Central frame of a small quadcopter, joining arms, body, electronics and battery. Datum: craft centre, floor z = 0, nose −y.

- Four arms, 4 mm square tube, on the diagonals: centre z = 39, inner ends at radius 15.8, 1.5 mm cross hole at radius 20.8. They arrive with plugs fitted. Each has a clamp at radius 38, two screws 9.6 mm apart.
- Foam body: Ø76.2 well, standing at z = 36.8.
- Body's cover: four Ø3.8 bosses ending at z = 60, x = ±29.5, y = ±12, screwed from below.
- Control board: underside z = 54, on 3.4 mm bore dampers at (24.5, 0), (0, 24.5), (−24.5, 0), (3, −24.5).
- Battery cradle: against z = 35.8, screws at (−21, ±11), (21, −11). Its catch moves to x = 21.9 at y = 24 and needs a stop.
- Battery's foam pad, 18 mm in x and 26 mm in y: stuck under the floor, centred at (0, −2).
- Battery connector, 10.2 x 5.2 mm, passes down at x = −32.
- Landing: 10 N up at radius 217 on each arm.
- 60,000 a year.

Landing sets the strength: 10 N at 217 mm is 2,170 N mm at the centre. A flat tray would need a thick floor, so I put the material into two crossed channels, 7 mm wide and 14.2 mm deep in the middle. With a section modulus near 100 mm³ the stress is 22 MPa, which ABS bears. Toward the ends the channels drop to 9.2 mm, as the arms take over the bending.

The channels are open at the top, so arms are laid in with their plugs on, each over a small pin in its cross hole. Round them is a tray with a 1 mm floor, and an 83 mm flange for the foam.

Hollow posts rise to the cover, with cups that centre its bosses. Four more carry the dampers. A gusseted tab below stops the battery catch. Everything draws straight up or down, so the mould needs no slides. Windows in the floor save mass, let air in and pass the connector.

The part in build123d (millimetres):

```python
"""Hub. A round tray on two crossed beams that bed the arms, with posts for upper cover and board; the hull sits on its flange.

Drawn with the arms along x and y; in the craft it stands turned by HUB_TURN, anticlockwise from above. Heights are the craft's.
"""

import math
from build123d import *

ROTOR_PITCH = 260
ROTOR_R = ROTOR_PITCH / math.sqrt(2)
HUB_TURN = 45
ROTORS = (("front left", 315, -1, "Red propeller CW-1", 10), ("front right", 225, 1, "Red propeller CCW-1", 100),
          ("rear right", 135, -1, "Black propeller CW-1", 15), ("rear left", 45, 1, "Black propeller CCW-1", 85))
WALL, THIN_WALL = 1.2, 1  # of the mouldings
DRAFT = 1
SLIGHT_DRAFT = 0.6
DRAFTED_PILOT = 1.4
SCREW_HOLE = 1.9
BOSS_D = 3.8
CORNER_R = WALL / 2  # where two walls meet
ARM_Z, ARM_W = 39, 4
ARM_CORNER = 0.5
ARM_L = 135
ARM_HOLE = 1.5
ARM_HOLE_IN = 5
ARM_END = -33  # from the rotor axis
ARM_ROOT = ROTOR_R + ARM_END - ARM_L
SOCKET_BORE = ARM_W + 0.05
SOCKET_Z0 = ARM_Z - ARM_W / 2 - WALL
HUB_R, HUB_RIM_R, HUB_RIM_Z, HUB_FLOOR = 41.5, 38, 39.3, SOCKET_Z0 + THIN_WALL
BEAM_W, BEAM_R, BEAM_Z0, BEAM_Z1, BEAM_RAMP = 7, 48, 45, 50, (18, 33)
BEAM_FILLET = 0.8  # where they meet each other and the clamps' bosses
ARM_PIN, ARM_PIN_H = ARM_HOLE - 0.1, 0.7  # stands in the tube's lower wall
CLAMP_SCREW_Y = 4.8
CLAMP_SETBACK = 10  # of the screws from the channel's end: the bed beyond them carries an arm whose outer end is pressed down
CLAMP_R = BEAM_R - CLAMP_SETBACK
POST_AT, POST_D, POST_Z = (29.5, 12), 6.4, 60
CRADLE_SCREW_AT, CRADLE_BOSS_Z = (21, 11), 43
HUB_VENT_R, HUB_VENT_D, HUB_VENT_STEP = 30, 10.5, 22  # each side of nose and tail
HUB_WINDOW = ((10, 2.5), (15.5, 8), (20, 6))  # half of a window in the floor, each side of the battery's pad
XT30 = (10.2, 5.2, 8)
POWER_WINDOW_X = -32
BOARD_T = 0.8
BOARD_Z = 54
DAMPER_R, DAMPER_KEY = 24.5, 3  # the front one of the four stands aside, so the board fits one way only
DAMPER_BORE = 3.4
DAMPER_POST_D = 5.9
DAMPER_LIP = 1.2
DAMPER_SQUEEZE = 0.2
DAMPER_SEAT_Z, DAMPER_POST_Z = BOARD_Z - DAMPER_LIP + DAMPER_SQUEEZE, BOARD_Z + BOARD_T + DAMPER_LIP - DAMPER_SQUEEZE
PACK = (31, 54, 15.5)
PACK_Y = -2
PACK_PLAY = 0.3
PACK_REAR, BAY_HALF = PACK_Y + PACK[1] / 2, PACK[0] / 2 + PACK_PLAY
CATCH_T = 2.2
CATCH_TRAVEL = 3.9
STOP_L, STOP_H = 7, 9
UP = (0, 0, 1)


def level(z):
    return Plane.XY.offset(z)


def turned(x, y, angle):
    a = math.radians(angle)
    return x * math.cos(a) - y * math.sin(a), x * math.sin(a) + y * math.cos(a)


def in_hub(x, y):
    """A place in the craft's plan, in the coordinates of hub and board."""
    return turned(x, y, -HUB_TURN)


def corners(x, y):
    return [(x, y), (-x, y), (-x, -y), (x, -y)]


def peg(d, root, tip, at=(0, 0), draft=DRAFT):
    """A boss or core pin of diameter d at height root, which tapers toward height tip."""
    plane, length = Plane((*at, root), z_dir=(0, 0, tip - root)), abs(tip - root)
    if not draft:
        return Solid.make_cylinder(d / 2, length, plane)
    return Solid.make_cone(d / 2, d / 2 - length * math.tan(math.radians(draft)), length, plane)


def brick(x0, x1, y0, y1, root, tip, draft=0):
    """A block that tapers from height root toward height tip."""
    less = abs(tip - root) * math.tan(math.radians(draft))
    ends = [Wire.make_polygon([(x0 + s, y0 + s, z), (x1 - s, y0 + s, z), (x1 - s, y1 - s, z), (x0 + s, y1 - s, z)]) for s, z in ((0, root), (less, tip))]
    return Solid.make_loft(ends, ruled=True) if draft else Solid.make_box(x1 - x0, y1 - y0, abs(tip - root), Plane((x0, y0, min(root, tip))))


def rounded(block, radius, *open_ends):
    """A block with its edges rounded, but for those round the faces that look the given ways."""
    sharp = [e for end in open_ends for e in block.faces().sort_by(Axis((0, 0, 0), end))[-1].edges()]
    return block.fillet(radius, [e for e in block.edges() if e not in sharp])


def inside_corners(solid):
    """The edges at which two faces meet in a notch."""
    first, found = {}, ShapeList()
    for face in solid.faces():
        for edge in face.edges():
            normal = face.normal_at(edge @ 0.5)
            if normal.cross(first.setdefault(edge, normal)).dot(edge % 0.5) < -0.4:
                found.append(edge)
    return found


def upright(edge):
    return abs((edge % 0.5).Z) > 0.9


POSTS = [in_hub(*p) for p in corners(*POST_AT)]
BOARD_SCREWS = [in_hub(*p) for p in ((DAMPER_R, 0), (0, DAMPER_R), (-DAMPER_R, 0), (DAMPER_KEY, -DAMPER_R))]
CLAMP_SCREWS = [turned(CLAMP_R, s * CLAMP_SCREW_Y, r[1] - HUB_TURN) for r in ROTORS for s in (1, -1)]
CRADLE_SCREWS = corners(*CRADLE_SCREW_AT)[1:]  # the catch takes the fourth corner
POST_SPIGOT = 0.8


def beam():
    """One of the hub's two crossed beams, deepest in the middle, where the arms' moment is greatest."""
    inner, outer = BEAM_RAMP
    with BuildPart() as solid:
        with BuildSketch(Plane.XZ):
            Polygon((0, SOCKET_Z0), (BEAM_R, SOCKET_Z0), (BEAM_R, BEAM_Z0), (outer, BEAM_Z0), (inner, BEAM_Z1), (0, BEAM_Z1), align=None)
            mirror(about=Plane.YZ)
        extrude(amount=BEAM_W, both=True)
        add(brick(-BEAM_R, BEAM_R, -BEAM_W / 2, BEAM_W / 2, SOCKET_Z0, BEAM_Z1, SLIGHT_DRAFT), mode=Mode.INTERSECT)
    return solid.part


def channel():
    """An arm's bed, open at the top so that the arm is laid in with its plugs on."""
    room = brick(BEAM_W / 2, BEAM_R + 1, -SOCKET_BORE / 2, SOCKET_BORE / 2, ARM_Z - ARM_W / 2, BEAM_Z1 + 1, -SLIGHT_DRAFT)
    return rounded(room, ARM_CORNER, UP, (1, 0, 0))


bed, cell, one_beam = ARM_Z - ARM_W / 2, SOCKET_BORE / 2, beam()
stop_x, stop_y = BAY_HALF + CATCH_T + CATCH_TRAVEL, PACK_REAR - 1
with BuildPart() as cross:
    with PolarLocations(0, 2, 0, 180):
        add(one_beam)
    add([peg(BOSS_D + 0.2, SOCKET_Z0, BEAM_Z0, at, SLIGHT_DRAFT) for at in CLAMP_SCREWS])
    fillet(inside_corners(cross.part).filter_by(upright), BEAM_FILLET)
with BuildPart() as hub:
    add([peg(2 * HUB_R, SOCKET_Z0, HUB_FLOOR), peg(2 * HUB_RIM_R, HUB_FLOOR, HUB_RIM_Z)])
    fillet(inside_corners(hub.part), CORNER_R)
    add(peg(2 * (HUB_RIM_R - THIN_WALL), HUB_RIM_Z, HUB_FLOOR), mode=Mode.SUBTRACT)
    add(cross.part)
    add([peg(POST_D, HUB_FLOOR, POST_Z + POST_SPIGOT, at, SLIGHT_DRAFT) for at in POSTS])
    add([peg(DAMPER_POST_D, HUB_FLOOR, DAMPER_SEAT_Z, at, SLIGHT_DRAFT) for at in BOARD_SCREWS])
    add([peg(BOSS_D, HUB_FLOOR, CRADLE_BOSS_Z, in_hub(*at)) for at in CRADLE_SCREWS])
    within_rim = inside_corners(hub.part).filter_by(lambda e: math.hypot((e @ 0.5).X, (e @ 0.5).Y) < HUB_RIM_R - THIN_WALL / 2)
    fillet(within_rim.filter_by_position(Axis.Z, SOCKET_Z0, HUB_RIM_Z - 0.1), CORNER_R)
    add(rounded(brick(-cell, cell, -cell, cell, bed, BEAM_Z1 + 1, -SLIGHT_DRAFT), CORNER_R, UP), mode=Mode.SUBTRACT)
    with PolarLocations(0, len(ROTORS)):
        add(channel(), mode=Mode.SUBTRACT)
        add(peg(ARM_PIN, bed, bed + ARM_PIN_H, (ARM_ROOT + ARM_HOLE_IN, 0), 3))
    for at in CLAMP_SCREWS:
        add([peg(DRAFTED_PILOT, BEAM_Z0, ARM_Z - 1, at, SLIGHT_DRAFT), peg(SCREW_HOLE, SOCKET_Z0, ARM_Z - 1, at)], mode=Mode.SUBTRACT)
    for at in POSTS:
        add(peg(POST_D - 2 * THIN_WALL + 0.1, SOCKET_Z0, POST_Z - WALL, at, SLIGHT_DRAFT), mode=Mode.SUBTRACT)
        add(peg(BOSS_D + 0.1, POST_Z, POST_Z + POST_SPIGOT, at, -8), mode=Mode.SUBTRACT)
        add(peg(SCREW_HOLE, POST_Z - WALL, POST_Z, at, 0), mode=Mode.SUBTRACT)
    for at in BOARD_SCREWS:
        add(peg(DAMPER_BORE + 0.06, DAMPER_SEAT_Z, DAMPER_POST_Z, at, SLIGHT_DRAFT))
        add(peg(DAMPER_POST_D - 2 * THIN_WALL - 0.1, SOCKET_Z0, DAMPER_SEAT_Z - 2, at, SLIGHT_DRAFT), mode=Mode.SUBTRACT)
        add(peg(DRAFTED_PILOT, DAMPER_POST_Z, DAMPER_SEAT_Z - 2, at, SLIGHT_DRAFT), mode=Mode.SUBTRACT)
    with Locations(Rot(0, 0, -HUB_TURN)):
        add([peg(DRAFTED_PILOT, SOCKET_Z0, CRADLE_BOSS_Z, at, SLIGHT_DRAFT) for at in CRADLE_SCREWS], mode=Mode.SUBTRACT)
        # the stop that ends the battery catch's travel, and its gusset
        add(brick(stop_x, stop_x + WALL + 0.2, stop_y - STOP_L / 2, stop_y + STOP_L / 2, SOCKET_Z0, SOCKET_Z0 - STOP_H, SLIGHT_DRAFT))
        add(brick(stop_x + 0.5, stop_x + STOP_L - 2, stop_y - WALL / 2, stop_y + WALL / 2, SOCKET_Z0, SOCKET_Z0 - STOP_H + 1, SLIGHT_DRAFT))
    fillet(inside_corners(hub.part).filter_by_position(Axis.Z, SOCKET_Z0 - 0.1, SOCKET_Z0 + 0.1), CORNER_R)
    # vents for the board; the battery lead's XT30 socket passes the oblong one on the right
    with BuildSketch(level(SOCKET_Z0).rotated((0, 0, -HUB_TURN))):
        with Locations(*corners(*turned(HUB_VENT_R, 0, 90 - HUB_VENT_STEP))):
            Circle(HUB_VENT_D / 2)
        with Locations((POWER_WINDOW_X, 0), (-POWER_WINDOW_X, 0)):
            RectangleRounded(XT30[1] + 1.6, XT30[0] + 1.6, 1)
    extrude(amount=WALL, mode=Mode.SUBTRACT)
    with BuildSketch(level(SOCKET_Z0).rotated((0, 0, -HUB_TURN))) as windows:
        with PolarLocations(0, 2):
            Polygon(*((x, -y) for x, y in HUB_WINDOW), *HUB_WINDOW[::-1], align=None)
        fillet(windows.vertices(), 2)
    extrude(amount=WALL, mode=Mode.SUBTRACT)

result = hub.part
```
